This gear sits midway in a model servo's train and turns freely, at up to 1,300 rpm, on a 1.2 mm steel shaft that itself turns slowly with the output.

Heights run up from a thrust ring on the deck, 2.9 mm across. The driving pinion has 10 teeth of module 0.25, shift +0.4, from -0.17 to 1.30 mm. The driven wheel has 36 teeth of module 0.25, shift -0.3, from 1.33 to 3.38 mm. Both stand on one pin, 5.98 mm away, and use 25 degrees. The output gear's hub is overhead at 3.58 mm; when someone pushes down on the arm, that push must go through this gear into the ring. The surrounding cover leaves a radius of 5.05 mm.

At stall the teeth see 3.1 N from the driving pinion and 8.9 N at the driven wheel. The nylon case reaches 50 °C and swells when damp. Make 200,000 yearly.

With 8.9 N on the small teeth, I choose acetal, which loses less strength than nylon in damp air, and mould wheel and pinion as one piece. The mates and the centre give 38 and 12 teeth. Their nominal centre is 6.0 mm; at 5.98 mm the mesh is slightly close when the case is dry and opens as it swells.

The wheel is 1.1 mm thick. The pinion above it is 2.42 mm long, so it covers the whole 2.05 mm face of the driven wheel. There the load is 8.9 / (2.05 x 0.25) = 17 MPa before the tooth's form is counted. A shift of +0.3 thickens the roots, and 0.64 mm of rim remains over the 1.23 mm bore.

The gear is 3.52 mm high, which leaves 0.03 mm at each end. A push on the output therefore closes 0.06 mm and lands on the deck. The gate is sunk in a dimple in the underside, clear of the ring.

The part in build123d (millimetres):

```python
"""Second gear. Its underside is z = 0, 0.03 above the thrust ring; WELL_Z and GEAR_Z count from the servo's underside."""

import collections
import math
from build123d import *

DRAFT = 0.5
SLOPE = math.tan(math.radians(DRAFT))
LEAD_IN = 0.15
SMALL_LEAD_IN = 0.1
RUN = 0.03
WELL_Z = 13.8
Stage = collections.namedtuple("Stage", "module pinion wheel shift pinion_addendum wheel_addendum thinning")
STAGES = [Stage(0.2, 8, 31, 0.4, 0.82, 1.16, 0.13), Stage(0.25, 10, 38, 0.4, 0.92, 1.15, 0.06),
          Stage(0.25, 12, 36, 0.3, 0.97, 1.06, 0.06), Stage(0.4, 7, 23, 0.3, 0.91, 0.99, 0.04)]
PRESSURE_ANGLE, ROOT_GAP, ROOT_ROUND = 25, 0.22, 0.25  # the last two in modules
FLOAT = 0.03
WHEEL_GAP = 0.2
FACE_W = [0.7, 1.1, 2.05, 4.2]
GEAR_Z = [WELL_Z + LEAD_IN + sum(FACE_W[:k]) + k * WHEEL_GAP for k in range(4)]  # undersides of gears 1 to 3 and of the output gear
GATE_R, DIMPLE_D, DIMPLE_DEPTH = 2.2, 1.1, 0.35  # each gear's gate lies sunk in its underside
POT_SHAFT_D = 1.2
UP = (Align.CENTER, Align.CENTER, Align.MIN)


def polar(radius, degrees):
    return radius * math.cos(math.radians(degrees)), radius * math.sin(math.radians(degrees))


def above(z):
    return Plane.XY.offset(z)


def below(z):
    return Plane((0, 0, z), x_dir=(1, 0, 0), z_dir=(0, 0, -1))


def post(place, radius, z0, z1):
    """A round post or core pin with draft: it has that radius at z0 and narrows toward z1."""
    with BuildPart() as body:
        with Locations(above(z0) if z1 > z0 else below(z0)):
            with Locations((place[0], place[1] if z1 > z0 else -place[1])):
                Cone(radius, radius - SLOPE * abs(z1 - z0), abs(z1 - z0), align=UP)
    return body.part


def mouth(place, diameter, z, way, size=LEAD_IN):
    """The lead-in of a hole that starts at z and runs up (1) or down (-1)."""
    with BuildPart() as body:
        with Locations(Plane((*place, z), z_dir=(0, 0, way))):
            Cone(diameter / 2 + size, diameter / 2 - size, 2 * size, align=UP)
    return body.part


def teeth(plane, stage, count, shift, addendum, mate_addendum):
    """An involute gear's outline, with one tooth on +x. The roots are fully round, and no deeper than the mate needs."""
    module, angle = stage.module, math.radians(PRESSURE_ANGLE)
    pitch_r = module * count / 2
    base_r, root_r, tip_r = pitch_r * math.cos(angle), pitch_r + module * (shift - mate_addendum - ROOT_GAP), pitch_r + module * (shift + addendum)
    round_r = root_r + module * ROOT_ROUND
    foot_r = max(base_r, round_r)

    def half_tooth(radius):
        roll = math.acos(min(1, base_r / radius))
        return math.degrees((math.pi / 2 + 2 * shift * math.tan(angle) - stage.thinning) / count + math.tan(angle) - angle - math.tan(roll) + roll)

    flank = [foot_r + (tip_r - foot_r) * share for share in (0, 0.2, 0.55, 1)]
    pitch, foot, tip = 360 / count, half_tooth(foot_r), half_tooth(tip_r)
    with BuildSketch(plane) as outline:
        with BuildLine():
            for centre in (k * pitch for k in range(count)):
                for side in (-1, 1):
                    Spline(*[polar(radius, centre + side * half_tooth(radius)) for radius in flank])
                    if round_r < foot_r:
                        Line(polar(round_r, centre + side * foot), polar(foot_r, centre + side * foot))
                Line(polar(tip_r, centre - tip), polar(tip_r, centre + tip))
                ThreePointArc(polar(round_r, centre + foot), polar(root_r, centre + pitch / 2), polar(round_r, centre + pitch - foot))
        make_face()
    return outline.sketch


def pinion_teeth(number, z):
    stage = STAGES[number]
    return teeth(above(z), stage, stage.pinion, stage.shift, stage.pinion_addendum, stage.wheel_addendum)


def wheel_teeth(number):
    stage = STAGES[number]
    return teeth(Plane.XY, stage, stage.wheel, -stage.shift, stage.wheel_addendum, stage.pinion_addendum)


def compound_gear(stage, top, shaft_d, seat=0.0):
    """The wheel of one stage under the pinion of the next, loose on its shaft. Its thrust face lies that far up in a seat."""
    height = top - GEAR_Z[stage]
    with BuildPart() as gear:
        extrude(wheel_teeth(stage), amount=FACE_W[stage])
        extrude(pinion_teeth(stage + 1, FACE_W[stage]), amount=height - FACE_W[stage])
        Cylinder((shaft_d + RUN) / 2, height, align=UP, mode=Mode.SUBTRACT)
        add(mouth((0, 0), shaft_d + RUN, seat, 1, SMALL_LEAD_IN), mode=Mode.SUBTRACT)
    return gear.part


with BuildPart() as gear:
    add(compound_gear(1, GEAR_Z[3] - FLOAT, POT_SHAFT_D))
    add(post((GATE_R, 0), DIMPLE_D / 2, 0, DIMPLE_DEPTH), mode=Mode.SUBTRACT)

result = gear.part
```
